The sliding lid of a small vial oven is opened by a robot, and sometimes by hand. It needs a knob for both.

The knob sits in a 6.02 mm hole, 6 mm deep, in the lid's flat top, which is the datum for heights. The robot lowers a plate 6 mm thick over it. A 4.6 mm hole in this plate takes the knob and pushes it sideways for 78 mm, both ways. The robot may arrive a few tenths off. A magnet hangs 5 mm below the plate, 24 mm from that hole, and must not rub on the lid. When the robot only passes by, its lowest point is 67 mm above the lid.

If the lid jams or meets its stop, the push can reach 66 N. The oven below works at up to 180 °C. Make it for 800 ovens a year.

The knob is a stepped round, so it is turned from bar, with the shank in a second chucking. Stainless 303 turns well, stands the heat and carries less of it to the fingers than aluminium. But so short a metal knob still gets nearly as hot as the lid, and nothing keeps that below 55 °C or so, where metal held for some seconds begins to burn. Bare, it would not be safe for the hand, so its body wears a sleeve: 10 mm of silicone tube 8 x 14, pushed on over the tip. Stretched onto its 9 mm seat it is nearly 15 mm across, a little wider than the flange, so fingers that hold it from the side meet silicone before steel. The tip has to stay bare for the plate, and on a hot oven it must not be touched. The sleeve gets nearly as hot in time, but gives its heat up slowly, and can be held for some seconds up to 70 °C or so. Whether it stays below that with the oven at 180 °C is still to be measured, and until then the lid is opened by hand only when the oven is cold. If it doesn't, the hand needs a loose plastic handle with the same 4.6 mm hole, to push the tip as the robot does.

The tip is 4 mm across in the 4.6 mm hole, with a 1 mm chamfer, so a small error still finds its way. It is 6 mm long, as thick as the plate. A jam of 66 N at the top of its straight part, 5 mm up, gives 330 N mm and 53 MPa at its foot.

Below the tip a 10 mm body forms a shoulder at 14 mm height. Under a lip 1 mm high it is turned down to 9 mm for the sleeve. Without the lip, a sleeve slackened by the heat could be drawn up into the plate's way. The jam of 66 N, 16 mm above the foot of this waist, gives 1056 N mm and 15 MPa there. With the plate just above it, the magnet hangs 9 mm clear of the lid, and fingers have something to hold. The whole knob is 20 mm high, far below the passing robot.

A 14 mm flange, 3 mm high, stands on the lid and takes the tipping load. The shank is 6.04 mm, a press fit, 5 mm long with a tapered lead-in.

The model of the turned knob, without the bought tube of its sleeve, in FreeCAD:

```python
"""Lid knob."""

import FreeCAD as App
import Part
from FreeCAD import Vector


def turned(profile):
    """Revolves an outline in (radius, z) about the Z axis."""
    points = [Vector(r, 0, z) for r, z in profile]
    face = Part.Face(Part.makePolygon(points + points[:1]))
    return face.revolve(Vector(0, 0, 0), Vector(0, 0, 1), 360)


def make_lid_knob():
    """The hole in the robot's plate takes its tip, and the waist a sleeve of silicone tube 8 x 14, 10 long; z = 0 is the lid's top."""
    return turned([(0, -5), (2.6, -5), (3.02, -4.5), (3.02, 0), (7, 0), (7, 3), (4.5, 3), (4.5, 13), (5, 13), (5, 13.7), (4.7, 14), (2, 14), (2, 19), (1, 20), (0, 20)])


result = make_lid_knob()
Part.show(result)
```
